The guide housing along a measuring machine ends in a flat plate with screws and a pulley unit on it. Operators walk past, so each end needs a cover. Datum: the housing's end face; x from its middle, z from the table top.

1. The housing is 388 mm wide and runs from z −218 to 42. The cover should continue its outline.
2. Inside it must clear a plate 382 mm wide and 10 mm thick, from z −211 to 39, and a pulley unit reaching 65 mm out.
3. Two posts with M5 threads end 140 mm out, at x ±80, z −125.
4. It may project 165 mm at most, without sharp corners or standing screw heads.
5. It carries no load but knocks, and comes off for belt service.
6. 300 a year.

At 300 a year, a shell almost 400 mm wide does not repay an injection mould. I vacuum-form it in ABS over a male tool, with 3 mm walls, 3° of draft and 10 mm outside radii so it releases and does not thin sharply at the corners.

The rim is 394 mm wide, from z −218 to 45, so it overlaps the plate and carries on the line of the housing. It is trimmed to stand 0.5 mm off the end face, so it does not rub or rattle there.

The posts fix the depth. The shell rests on them at 140 mm, in a slot 8 mm deep across the front, and the front itself lies at 151 mm. An M5 button head 2.75 mm high therefore sits about 5 mm below the surface. The slot's sides slope 20° so the sheet can draw into it. A sharp edge round its mouth is ruled out by the brief, and the sheet would thin over it, so that edge has a 5 mm outside radius, which is 2 mm on the tool.

Large slopes at top and bottom take the edges out of the walkway.

The model, in CadQuery:

```python
"""Guide cap."""

from math import radians, tan
import cadquery as cq

CLEAR = {3: 3.4, 4: 4.5, 5: 5.5, 6: 6.6, 8: 9}
PLATE = 10
SHELL = 3
DRAFT = 3
GUIDE_CAP_HALF, GUIDE_CAP_Z, GUIDE_CAP_DEPTH, GUIDE_CAP_GAP = 197, (-218, 45), 151, 0.5
GUIDE_CAP_TOP, GUIDE_CAP_BOTTOM = (53, 63), (33, 38)  # chamfers: back, down
CAP_SLOT, CAP_SLOT_Z, CAP_SCREW_X, GUIDE_CAP_POST = (200, 26, 8), -125, 80, 130
FAR = 3000


def beside(points, distance):
    """The closed line that runs at `distance` to the right of the points."""
    line = [cq.Vector(*p) for p in points]
    rights = [(b - a).normalized().cross(cq.Vector(0, 0, 1)) for a, b in zip(line, line[1:] + line[:1])]
    pairs = zip(rights[-1:] + rights, rights)
    return [(p + (a + b) * (distance / (1 + a.dot(b)))).toTuple()[:2] for p, (a, b) in zip(line, pairs)]


CAP_POSTS = [(-CAP_SCREW_X, CAP_SLOT_Z), (CAP_SCREW_X, CAP_SLOT_Z)]


def guide_cap_form(inset=0):
    """The cap's outside, or the face `inset` under it; it is drawn toward -y."""
    (bottom, top), lean, face = GUIDE_CAP_Z, tan(radians(DRAFT)), -GUIDE_CAP_DEPTH
    side = [(inset, bottom - inset * lean), (face + GUIDE_CAP_BOTTOM[0], bottom - (face + GUIDE_CAP_BOTTOM[0]) * lean),
            (face, bottom - face * lean + GUIDE_CAP_BOTTOM[1]), (face, top + face * lean - GUIDE_CAP_TOP[1]),
            (face + GUIDE_CAP_TOP[0], top + (face + GUIDE_CAP_TOP[0]) * lean), (inset, top + inset * lean)]
    half = GUIDE_CAP_HALF - inset
    plan = (
        cq.Workplane("XY")
        .polyline([(-half, 0), (half, 0), (half + face * lean, face), (-half - face * lean, face)])
        .close()
        .extrude(FAR, both=True)
    )
    form = (
        cq.Workplane("YZ")
        .polyline(beside(side, inset))
        .close()
        .extrude(FAR, both=True)
        .intersect(plan)
        .edges("not >Y")  # all but the open rim
        .fillet(10 - inset)
    )

    # the slot that hides the screws
    wider = inset * tan(radians(35))
    floor = (
        cq.Sketch()
        .rect(CAP_SLOT[0] - 8 + 2 * wider, CAP_SLOT[1] - 8 + 2 * wider)
        .vertices()
        .fillet(5 + wider)
    )
    slot = (
        cq.Workplane("XZ", origin=(0, face + inset + CAP_SLOT[2], CAP_SLOT_Z))
        .placeSketch(floor)
        .extrude(CAP_SLOT[2], taper=-20)
    )
    return (
        form.cut(slot)
        .faces("<Y")
        .wires(cq.selectors.LengthNthSelector(0))
        .edges()
        .fillet(5 - inset)  # the slot's mouth is rounded too
    )


beyond_rim = cq.Workplane("XY").box(2 * FAR, FAR, 2 * FAR, centered=(True, False, True)).translate((0, -GUIDE_CAP_GAP, 0))
screw_holes = (
    cq.Workplane("XZ", origin=(0, -PLATE - GUIDE_CAP_POST, 0))
    .pushPoints(CAP_POSTS)
    .circle(CLEAR[5] / 2)
    .extrude(SHELL)
)

cap = (
    guide_cap_form()
    .cut(guide_cap_form(SHELL))
    .cut(beyond_rim)  # the trimmed rim stands off the housing
    .cut(screw_holes)
)

result = cap
```
